This part carries a robot's battery, 190 x 78 x 65 mm with 3 mm rounded edges and 1.6 kg, and slides with it into a floor-mounted guide 84.6 mm wide, whose stop lies 118.4 mm beyond the battery's centre. Two plugs enter one long side of the battery, the lower one reaching down to 32 mm above its underside. From the battery's centre, two M4 screws come up through the floor at (±108, 0) to hold it, and two hold-down straps land their feet at (±108, ±22), to be fastened from above. Door sills may jolt the battery with 5 g, about 80 N. The underside has to slide flat on the floor plate; 200 a year, used in dry rooms.

The battery needs a flat floor and two sides, which is a channel with two bends. I laser-cut and fold it from 1.9 mm 5052, which takes a 2 mm inside radius without cracking. That radius fits under the battery's 3 mm edges, so the pack lies flat.

Inside it is 80 mm wide, with 1 mm of play on each side of the pack. Outside it is 83.8 mm, which leaves 0.4 mm on each side in the guide. The walls are 22 mm high, enough to hold the pack sideways while leaving most of its side free for plugs.

The 236 mm length gives 23 mm of floor beyond each end of the battery, where all the fastenings go. Two 5.4 mm holes take M4 clinch nuts for the screws from below. Four 4 mm holes take pressed-in studs for the straps. Both kinds sit flush underneath, so the tray slides, and the battery stays strapped when the tray comes out. It is tumbled and anodised.

The model, in OpenSCAD:

```openscad
// Battery tray.

$fn = 96;

SIDES = [1, -1];
eps = 0.01;

THIN = 1.9;
BEND_R = 2;
CLINCH_HOLE = 5.4;
BATTERY = [190, 78, 65];
TRAY_L = 236;
TRAY_WALL = 22;
TRAY_PLAY = 1;
TRAY_SCREW_X = 108;
STRAP_Y = 22;
STUD = [4, 12];
TRAY_SCREWS = [for (i = SIDES) [i * TRAY_SCREW_X, 0]];
STRAP_STUDS = grid(0, 0, 2 * TRAY_SCREW_X, 2 * STRAP_Y);
TRAY_HALF = BATTERY[1] / 2 + TRAY_PLAY + THIN;

// The four corners of a hole pattern.
function grid(x, y, wide, long) =
    [for (i = SIDES, j = SIDES) [x + i * wide / 2, y + j * long / 2]];

// Holes down through the floor.
module drill(points, d, depth) {
    for (p = points)
        translate([p[0], p[1], -eps])
            cylinder(d = d, h = depth + 2 * eps);
}

// A filled trough up to top, its lower corners rounded by r about the bend axes.
module trough(r, top) {
    bend_x = TRAY_HALF - THIN - BEND_R;
    bend_y = THIN + BEND_R;
    hull() {
        for (side = SIDES)
            translate([side * bend_x, bend_y])
                circle(r);
        translate([-bend_x - r, bend_y])
            square([2 * (bend_x + r), top - bend_y]);
    }
}

// The section of the bent strip.
module folded() {
    difference() {
        trough(BEND_R + THIN, TRAY_WALL);
        trough(BEND_R, TRAY_WALL + eps);
    }
}

module tray() {
    difference() {
        rotate([90, 0, 90])
            linear_extrude(TRAY_L, center = true)
                folded();
        drill(TRAY_SCREWS, CLINCH_HOLE, THIN);
        drill(STRAP_STUDS, STUD[0], THIN);
    }
}

tray();
```
